Two screwed joints of a plug's housing must not open by hand. One design of sliding lock serves both. It sits in a tunnel; distances run inward from the tunnel's mouth.

- Tunnel: 10.7 x 2.7 mm at the mouth, slightly wider inside. At 10 mm one side wall steps back by 1.1 mm.
- First joint: notches 7 mm wide, from 24.3 to 26.8 mm.
- Second joint: notches 6.6 mm wide, from 23.4 to 27.4 mm. Outside the mouth, the head lies between two cheeks 13.4 mm apart.
- Locked, it enters either notch by at least 2 mm. Drawn out 4 mm, it frees both.
- It stays locked until a screwdriver draws it, and then stays captive.
- Side load 150 N, from 5 Nm on the joint. Opening either joint presses the slide against the wall without the step.
- Fitted by a straight push; mud and rain.
- 80,000 a year.

The slide needs a stiff bolt and two springs in one piece. Acetal gives low friction and good spring behaviour, and a flat outline 2.4 mm thick moulds easily in many cavities.

A bar 7 mm wide runs along the tunnel's straight wall and ends in a 6 mm bolt, 26.6 mm deep. It enters the notches by 2.3 and 3.2 mm; drawn back 4 mm, it clears both. In shear, 150 N on 14.4 mm² gives 10 MPa.

On the other side, an arm 2.3 mm wide carries a detent that snaps behind the step at 10 mm. It must bend about 0.6 mm to pass, roughly 2.4% strain, and does so only while the slide is being fitted or is drawn. Deeper in, a thin barb with a square end meets the same step after 4 mm and keeps the slide captive.

The head is 5 mm high and stops the slide at the tunnel's mouth. A slot, 7 x 1.4 mm, takes the screwdriver.

The model, in build123d:

```python
"""Locking slide. A stiff bar that ends in the bolt. A steep detent holds it home until a screwdriver draws it, and a sprung barb ends its travel."""

from build123d import *

DRAFT = 0.6
SLIDE_W = 10.4
HEAD_L = 5
HEAD_H = 5
SLIDE_L, SLIDE_T, BAR_W, BOLT_W, SLIDE_TRAVEL, THROAT_L = 26.6, 2.4, 7, 6, 4, 10
ARM_W, ARM_ROOT, ARM_END, DETENT_H = 2.3, -1, -12.5, 0.85
BARB_W, BARB_ROOT, BARB_END, BARB_H = 1.2, -21, -THROAT_L - SLIDE_TRAVEL, 1.1

edge, shoulder = SLIDE_W / 2, SLIDE_TRAVEL - SLIDE_L
arm = [(edge, 0.1 - THROAT_L), (edge + DETENT_H, -THROAT_L - 0.3), (edge - 0.1, ARM_END), (edge - 1.7, ARM_END),
       (edge - ARM_W, ARM_ROOT), (BAR_W - edge, ARM_ROOT)]
barb = [(BAR_W - edge, BARB_ROOT), (edge - BARB_W, BARB_ROOT), (edge + BARB_H - BARB_W, BARB_END), (edge + BARB_H, BARB_END), (edge, BARB_ROOT)]
bolt = [(edge, shoulder), (BOLT_W / 2, shoulder), (BOLT_W / 2, 0.4 - SLIDE_L), (BOLT_W / 2 - 0.4, -SLIDE_L)]
with BuildPart() as slide:
    with BuildSketch(Plane.YZ):
        Polygon((-edge, 1), *[(-y, z) for y, z in bolt], *(arm + barb + bolt)[::-1], (edge, 1), align=None)
    extrude(amount=SLIDE_T, dir=(1, 0, 0))
    with BuildSketch(Plane.YZ):
        Rectangle(SLIDE_W + 2.4, HEAD_L, align=(Align.CENTER, Align.MIN))
    extrude(amount=HEAD_H, taper=DRAFT)
    chamfer(slide.edges().group_by(Axis.X)[-1].sort_by(Axis.Z)[-1], 1.8)
    # screwdriver slot
    with BuildSketch(Plane.YZ.offset(HEAD_H)):
        with Locations((0, 1.9)):
            Rectangle(7, 1.4)
    extrude(amount=-3, taper=2, mode=Mode.SUBTRACT)

result = slide.part
```
